One end of this part meets a lead, the other the upper end of a heating winding. It carries 230 V / 132 ohm = 1.7 A, and the wire runs at 330 °C. Each cabinet heater has one, so 20,000 a year.

The winding lies on a 1 mm mica card. Widths count from its centre line, heights from the heat sink's foot.

- Leg of the card: from 13.5 to 32 mm, down to −12.5 mm, with a 2.5 mm rivet at 18.5 and −8 mm. The lead is welded on beside it, at 9.5 mm.
- Eye in the card: 12 × 4 mm, centred at 18 and 154 mm. The 0.25 mm wire lies in it, flush with the card's face.
- Turns: up to 16.75 mm wide.
- Mica covers: 0.25 mm off the card, out to 28 mm and up to 160 mm.

Above the foot, keep 4 mm from the turns and the covers' edges.

The current has to travel from the card's foot to its top in a gap 0.25 mm high, so the part is a flat strip of that thickness. It is blanked from nickel, which welds well to resistance wire and stands its heat.

- **Long run:** 2.5 mm wide, from 21 to 23.5 mm. That leaves 4.25 mm to the turns and 4.5 mm to the covers' edge. Its section is 2.5 × 0.25 = 0.625 mm², so it carries 1.7 / 0.625 = 2.7 A/mm².
- **Upper finger:** it crosses the eye for 10.5 mm. The wire lies against its underside, and welding electrodes reach the joint from both faces.
- **Foot:** a 9 mm wide pad is folded round the end of the leg and covers 7.5 mm of both faces. Without the fold, the strip could turn on its single rivet. The rivet hole is 2.6 mm.
- **Tail:** 3 mm wide, it reaches 5.5 mm past the leg, where the lead can be welded on clear of the mica.

CAD program (CadQuery, mm):

```python
"""Return strip."""

import cadquery as cq

CARD_T = 1
WIRE = 0.25
LEG = 12.5
LEG_Y = 13.5
RIVET_AT = (18.5, -8)
STRIP_W, STRIP_Y, STRIP_TAIL = 2.5, 22.25, 8
EYE_L = 12
EYE_Y = 18
EYE_Z = (1.5, 154)
RIVET = 2.5


def strip_face(side):
    """What lies on the card's face: a pad under the rivet, a tail for the lead, and a finger up to the eye and across it."""
    (y, z), eye = RIVET_AT, EYE_Z[side > 0]
    pad, inner, outer = LEG_Y + 1, STRIP_Y - STRIP_W / 2, STRIP_Y + STRIP_W / 2
    tip = EYE_Y - EYE_L / 2 + 1
    outline = [
        (pad, -LEG),
        (outer, -LEG),
        (outer, eye + STRIP_W / 2),
        (tip, eye + STRIP_W / 2),
        (tip, eye - STRIP_W / 2),
        (inner, eye - STRIP_W / 2),
        (inner, z + 3),
        (pad, z + 3),
        (pad, z + 1.5),
        (STRIP_TAIL, z + 1.5),
        (STRIP_TAIL, z - 1.5),
        (pad, z - 1.5),
    ]
    return (
        cq.Workplane("XY")
        .polyline([(side * u, v) for u, v in outline])
        .close()
        .extrude(WIRE)
        .edges("|Z")
        .filter(lambda e: e.Center().y > 1 - LEG)
        .fillet(0.5)
    )


side = 1

y, z = RIVET_AT
strip = (
    cq.Workplane("YZ", origin=(side * (LEG_Y + 1), 0, 0))
    .moveTo(z + 3, -CARD_T - WIRE)
    .lineTo(-LEG, -CARD_T - WIRE)
    .threePointArc((-LEG - CARD_T / 2 - WIRE, -CARD_T / 2), (-LEG, WIRE))
    .lineTo(-LEG, 0)
    .threePointArc((-LEG - CARD_T / 2, -CARD_T / 2), (-LEG, -CARD_T))
    .lineTo(z + 3, -CARD_T)
    .close()
    .extrude(side * (STRIP_Y + STRIP_W / 2 - LEG_Y - 1))
    .union(strip_face(side))
)
rivet_hole = (
    cq.Workplane("XY", origin=(side * y, z, -CARD_T - 2 * WIRE))
    .circle(RIVET / 2 + 0.05)
    .extrude(CARD_T + 4 * WIRE)
)

result = strip.cut(rivet_hole)
```
